- Grease behind this part pushes a crawler's front wheel forward and so tightens the track.
- Datum: the rear face of the wheel's carrier plate. The plate is 40 mm thick, with a 17.5 mm hole and a centring bore 30 mm wide and 8.5 deep.
- It runs in a ground 50 mm bore, 166 mm deep from the cylinder's front face, with a wiper at the mouth. That face stands 70 mm from the datum with a new chain, 110 with a worn one and 0 when let in.
- Packing on its rear end, all 40 x 50 mm: guide ring 10 wide, back-up ring 3, seal 7. A washer 44 x 4 with a 13.5 mm hole keeps them, under a screw head 7.5 high.
- Thrust: 73 kN at rated torque in reverse, 99 kN in a blow.
- Mud at the front; 400 a year.

Length comes from the two ends of travel. Let in, rod, washer and screw head must fit in 166 mm: 152 + 4 + 7.5 = 163.5. With a worn chain the guide ring still starts 21.5 mm inside the cylinder.

The rod is turned from C45. Its body is 49.9 mm in the 50 mm bore, ground and hard chromed, because the wiper drags grit along it. From 131.5 mm on it steps down to 40 mm; that leaves 20.5 mm for 20 mm of packing, so the rings slide on whole from the end. An M12 thread 20 mm deep takes the screw.

At the front a 29.9 x 8 mm pilot centres the rod in the plate, and an M16 thread takes a bolt through it. The thrust doesn't pass through that bolt but through the shoulder: 99,000 / 1,095 mm² = 90 MPa.

CAD program (OpenSCAD, mm):

```openscad
// Piston rod.

$fn = 96;
eps = 0.01;

ROD_PILOT = [30, 8];
ROD_D = 50;
ROD_PLAY = 0.1;
ROD_L = 152;
ROD_THREADS = [32, 20];
ROD_SPIGOT = [40, 131.5];
// Corners as [diameter, z, chamfer]
PISTON_ROD = [
    [0, -ROD_PILOT[1]],
    [ROD_PILOT[0] - 0.1, -ROD_PILOT[1], 1],
    [ROD_PILOT[0] - 0.1, 0],
    [ROD_D - ROD_PLAY, 0, 1],
    [ROD_D - ROD_PLAY, ROD_SPIGOT[1], 0.3],
    ROD_SPIGOT,
    [ROD_SPIGOT[0], ROD_L, 1],
    [0, ROD_L]
];

function point(corner) = [corner[0] / 2, corner[1]];

function toward(from, to, distance) = from + distance * (to - from) / norm(to - from);

module half_section(corners) {
    n = len(corners);
    polygon([
        for (i = [0 : n - 1])
            let (p = point(corners[i]),
                 before = point(corners[(i + n - 1) % n]),
                 after = point(corners[(i + 1) % n]))
            each len(corners[i]) == 3
                ? [toward(p, before, corners[i][2]), toward(p, after, corners[i][2])]
                : [p]
    ]);
}

module turned(corners) {
    rotate_extrude()
        half_section(corners);
}

// Cutter for a tapped hole that runs down from z = 0; the drill goes three pitches deeper.
module blind_thread(size, pitch, depth) {
    drilled = depth + 3 * pitch;
    core = floor(10 * (size - pitch)) / 10;
    turned([[0, eps], [size, eps], [size, -depth], [core, -depth],
            [core, -drilled], [0, -drilled - 0.3 * core]]);
}

difference() {
    turned(PISTON_ROD);
    translate([0, 0, -ROD_PILOT[1]])
        rotate([180, 0, 0])
            blind_thread(16, 2, ROD_THREADS[0]);
    translate([0, 0, ROD_L])
        blind_thread(12, 1.75, ROD_THREADS[1]);
}
```
